This is the left-handed propeller for a reversible underwater thruster. It must push 235 N in either direction at 1,900 rpm, from a motor that gives 4.3 N·m and peaks at 6.4.

The shaft is 10 mm across. A 4 × 24 mm cross pin drives the propeller; use the pin's centre as datum. The shaft ends 30 mm ahead of it, with an M5 thread in the end. A fixed hub 42 mm across stops 6 mm behind the pin. The nozzle round the blades has a 152 mm bore, parallel from 1 mm behind the pin to 29 mm ahead, and its mouth is 56 mm ahead. Sea water, sand and the odd bit of rope are normal. Make it easy to change on deck. 36 a year.

Equal thrust both ways means a blade with no preferred edge, so each section is a plain ellipse. Twisted blades in small numbers suit printing in PA12 powder.

Six blades reach 149 mm, 1.5 mm inside the nozzle. The pitch is 150 mm. The chord grows from about 30 mm at the hub to 68 mm at the tip while the thickness falls from about 6.5 to 2.5 mm, so the root is stout and the tip fills the bore. Each blade carries about 41 N, thrust and torque together; acting 35 mm out from the hub, it gives roughly 12 MPa at the root.

The pin lies in a slot across the back of the 40 mm hub. At 6.4 N·m each end presses with about 380 N on 7 × 4 mm, or 13 MPa, which the nylon bears. The slot is milled and the bore reamed after printing. A recess in the nose takes an M5 screw and washer on a 4 mm floor, so one screw frees the propeller.

The part in CadQuery (millimetres):

```python
"""Left propeller. z runs ahead along the shaft from the blades' middle, 16 mm ahead of the pin's centre."""

import math
import cadquery as cq

CLEAR = {3: 3.4, 4: 4.5, 5: 5.5, 6: 6.6, 8: 9, 10: 11}
NOZZLE_L = 80
PROPELLER_D = 149
HUB_D = 40
BLADES = 6
BLADE_SECTIONS = ((16, 26, 7), (34, 42, 5), (55, 58, 3.6), (78, 70, 2.4))  # radius, chord, thickness
PROPELLER_PITCH = 150
HUB_BORE = 10
SHAFT_END = 14
CROSS_PIN_Z = -16

PIN_SLOT = (25, 4.1, CROSS_PIN_Z + 22.3)
hand = -1

sections = [
    cq.Workplane("YZ", origin=(radius, 0, 0))
    .ellipse(
        chord / 2,
        thickness / 2,
        rotation_angle=hand * math.degrees(math.atan(PROPELLER_PITCH / (2 * math.pi * radius))),
    )
    .val()
    for radius, chord, thickness in BLADE_SECTIONS
]
blade = cq.Workplane(obj=cq.Solid.makeLoft(sections)).intersect(
    cq.Workplane("XY").cylinder(NOZZLE_L, PROPELLER_D / 2)
)

part = (
    cq.Workplane("XZ")
    .moveTo(0, -20)
    .lineTo(HUB_D / 2, -20)
    .lineTo(HUB_D / 2, 26 - 13)
    .tangentArcPoint((HUB_D / 2 - 13, 26), relative=False)
    .lineTo(0, 26)
    .close()
    .revolve(360, (0, 0, 0), (0, 1, 0))
)
for i in range(BLADES):
    part = part.union(blade.rotate((0, 0, 0), (0, 0, 1), 15 + i * 360 / BLADES))

bore = cq.Workplane("XY", origin=(0, 0, -20)).circle(HUB_BORE / 2).extrude(SHAFT_END + 20)
pin_slot = (
    cq.Workplane("XY", origin=(0, 0, -20))
    .slot2D(PIN_SLOT[0] + PIN_SLOT[1], PIN_SLOT[1])
    .extrude(PIN_SLOT[2])
)
part = part.cut(bore).cut(pin_slot)

result = (
    part.faces(">Z")
    .workplane(origin=(0, 0, 26))
    .cboreHole(CLEAR[5], 11, 26 - SHAFT_END - 4)
)
```
